A drone motor needs a shaft that joins its bell and propeller and runs in two bearings. We need 8,000 a year, for outdoor use.

All heights in mm above the motor's mounting face:
- Bearings with 4 mm bore at 1 to 5 and 9.6 to 13.6. The rotor must slide in and out by hand, and the upper inner ring needs a stop above it.
- Under the lower bearing goes an O-ring of 1 mm cord, to be squeezed to 0.8 by a washer on an M2.5 × 4 screw. The screw's force must not reach the balls.
- The bell has a 5.5 bore from 16.5 to 20.2, and must not slip when the propeller nut is tightened.
- The propeller hub is 8 tall, on top of the bell. An M5 nut 6.5 tall clamps it.
- Load: 13 N of upward pull at up to 26,000 rpm, plus knocks in crashes.
- Keep it light.

Sliding in and out of bearings asks for a hard, exact surface, and outdoor use for one that doesn't rust. I turn the shaft from 420 stainless, then harden and grind it.

From below, the journal is 3.994 mm, which slides through both 4 mm bores. A 5.4 mm step at 13.6 mm stops the upper inner ring without touching its shield. A grinding wheel can't cut a sharp corner under that step: it leaves a radius of some 0.2 mm, and the ring's own corner clears only about 0.1 mm, so the ring might not sit flat. The journal therefore has a groove 0.5 mm wide and 0.1 mm deep right under the step, where the wheel runs out. The groove takes 16% off the shaft's bending strength there, and its corners are rounded to 0.1 mm so that knocks are less likely to start a crack. The journal ends at 0.2 mm, so the washer seats on steel and leaves exactly 0.8 mm for the O-ring. The M2.5 thread is 5 mm deep.

A 7 mm collar carries the bell's underside. Above it the seat is 5.535 mm, a 0.035 mm press in the bell. The M5 thread starts at 24.5 mm, inside the hub, and the shaft ends at 34.9 mm, just above the nut. A 2.05 mm hole through the middle saves weight where bending needs little metal.

The model, in FreeCAD:

```python
"""Shaft."""

import FreeCAD as App
import Part
from FreeCAD import Vector
from math import sqrt

BEARING_BORE = 4
BEARING_W = 4
BEARING_Z = (1, 9.6)
TUBE_TOP = BEARING_Z[1] + BEARING_W
SHAFT_PRESS = 0.035
BELL_CEILING = (10.4, 16.5)  # radius, z
BELL_SEAT_Z = 20.2
BELL_BORE = 5.5
SHAFT_D = 5  # M5 x 0.8
SHAFT_TOP = 34.9
SHAFT_COLLAR_D = 7
SHAFT_STEP_D = 5.4
SHAFT_JOURNAL_D = BEARING_BORE - 0.006  # g5: it slides through both bearings, and the preload holds the upper one against its shoulder
RELIEF_W, RELIEF_DEPTH = 0.5, 0.1  # the grinding wheel runs out under the step, so the upper inner ring sits flat
SHAFT_BORE = 2.05
SHAFT_TAP, SHAFT_TAP_DEPTH = 2.5, 5
PRELOAD_ROOM = 0.8

SHAFT_FOOT = BEARING_Z[0] - PRELOAD_ROOM
tapped = SHAFT_FOOT + SHAFT_TAP_DEPTH

# the relief, with both its corners rounded by its depth
journal_r = SHAFT_JOURNAL_D / 2
relief_r = journal_r - RELIEF_DEPTH
relief_z = TUBE_TOP - RELIEF_W
arc_r = journal_r - RELIEF_DEPTH / sqrt(2)
arc_dz = RELIEF_DEPTH * (1 - 1 / sqrt(2))
relief_start = Vector(journal_r, 0, relief_z)
relief_low = Vector(relief_r, 0, relief_z + RELIEF_DEPTH)
relief_high = Vector(relief_r, 0, TUBE_TOP - RELIEF_DEPTH)
relief_end = Vector(journal_r, 0, TUBE_TOP)
relief = [
    Part.Arc(relief_start, Vector(arc_r, 0, relief_z + arc_dz), relief_low).toShape(),
    Part.LineSegment(relief_low, relief_high).toShape(),
    Part.Arc(relief_high, Vector(arc_r, 0, TUBE_TOP - arc_dz), relief_end).toShape(),
]

# the rest of the half section: up the outside to the tip, down the bore, and up the journal
outline = Part.makePolygon([
    relief_end,
    Vector(SHAFT_STEP_D / 2, 0, TUBE_TOP),
    Vector(SHAFT_STEP_D / 2, 0, TUBE_TOP + 0.7),
    Vector(SHAFT_COLLAR_D / 2, 0, TUBE_TOP + 1.5),
    Vector(SHAFT_COLLAR_D / 2, 0, BELL_CEILING[1]),
    Vector((BELL_BORE + SHAFT_PRESS) / 2, 0, BELL_CEILING[1]),
    Vector((BELL_BORE + SHAFT_PRESS) / 2, 0, BELL_SEAT_Z - 0.6),
    Vector(SHAFT_D / 2, 0, BELL_SEAT_Z - 0.1),
    Vector(SHAFT_D / 2, 0, SHAFT_TOP - 0.5),
    Vector(SHAFT_D / 2 - 0.5, 0, SHAFT_TOP),
    Vector(SHAFT_BORE / 2, 0, SHAFT_TOP),
    Vector(SHAFT_BORE / 2, 0, tapped),
    Vector(SHAFT_TAP / 2, 0, tapped),
    Vector(SHAFT_TAP / 2, 0, SHAFT_FOOT),
    Vector(journal_r - 0.2, 0, SHAFT_FOOT),
    Vector(journal_r, 0, SHAFT_FOOT + 0.2),
    relief_start,
])

section = Part.Face(Part.Wire(relief + outline.Edges))
shaft = section.revolve(Vector(0, 0, 0), Vector(0, 0, 1), 360)

result = shaft
Part.show(result)
```
